- Grips ten leads and an air hose where a robot's harness enters or leaves a clamp, so that no pull or twist reaches the plugs.
- Leads: one of 11 mm, three of 8, two of 7, three of 6 and one of 5, plus an 8 mm air hose. The 5 mm lead is an earth that passes the gland and the first two holders only; the last two holders carry the other nine leads and the hose.
- Seats, measured from the bundle's axis: Ø45 × 15 long in four split holders; Ø45 × 13.5 deep in one flanged gland with a Ø38 outlet.
- Beyond the holders the bundle runs in conduit of about 36 mm bore.
- The leads already have their plugs on when they are laid in.
- Oil mist and coolant; constant small movement.
- 1,500 a year, all alike.

Rubber can seal and grip lines of five sizes at once, and nitrile stands the oil. At 1,500 a year a simple mould with eleven core pins pays. Punching from sheet would leave ragged holes through 15 mm.

The disc is 46 across for a 45 seat, so closing the clamp squeezes it onto the leads. Each hole is 0.3 smaller than its lead, which gives grip before the clamp adds its own. The length of 15 fills the holders, and in the gland it is pressed 1.5 shorter.

In the last two holders no earth lead fills its 4.7 hole, and coolant would get through it into the conduit. So a solid nylon pin, 5 across and 20 long, is laid in the hole of each of these two before the clamp is closed. The rubber grips it as it grips the lead elsewhere, and the pin stands 2.5 out of each face. It reaches 17.8 from the axis, so it clears the conduit's bore. Two of the five inserts in a robot need one, which makes 600 pins a year, and the inserts stay all alike. The pin is a separate piece, cut from rod; the model below shows only the rubber insert.

The holes are packed so that every lead lies within 18 mm of the axis. The bundle then passes straight into the conduit and through the gland's outlet. At least 2.2 mm of rubber stays between neighbouring holes, so the webs don't tear. After moulding, a knife slits the rubber from the rim to each hole, and the leads go in sideways with their plugs on.

The part in CadQuery (millimetres):

```python
"""Arm cable insert."""

import cadquery as cq

INSERT = (46, 15)
HOLE_GRIP = 0.3
WRIST_LEADS = {"J5 power": (8, (-8.6, -8)), "J5 encoder": (6, (-4.6, 3.4)), "J6 power": (8, (-0.8, 11.8)), "J6 encoder": (6, (-0.3, -3.6)), "air": (8, (5.5, 3.5)), "tool": (7, (0, -12.3))}
ARM_LEADS = {**WRIST_LEADS, "J3 power": (11, (10, -7.2)), "J3 encoder": (7, (-10.5, 9.8)), "J4 power": (8, (-13.8, 0.7)), "J4 encoder": (6, (8.3, 12.3)), "earth": (5, (15.2, 1.6))}  # in the last two holders a nylon pin, 5 x 20, fills the earth lead's hole


def cable_insert(leads):
    half = INSERT[1] / 2
    profile = cq.Workplane("XY").circle(INSERT[0] / 2)
    for d, place in leads.values():
        profile = profile.moveTo(*place).circle((d - HOLE_GRIP) / 2)
    return profile.extrude(half, both=True)


result = cable_insert(ARM_LEADS)
```
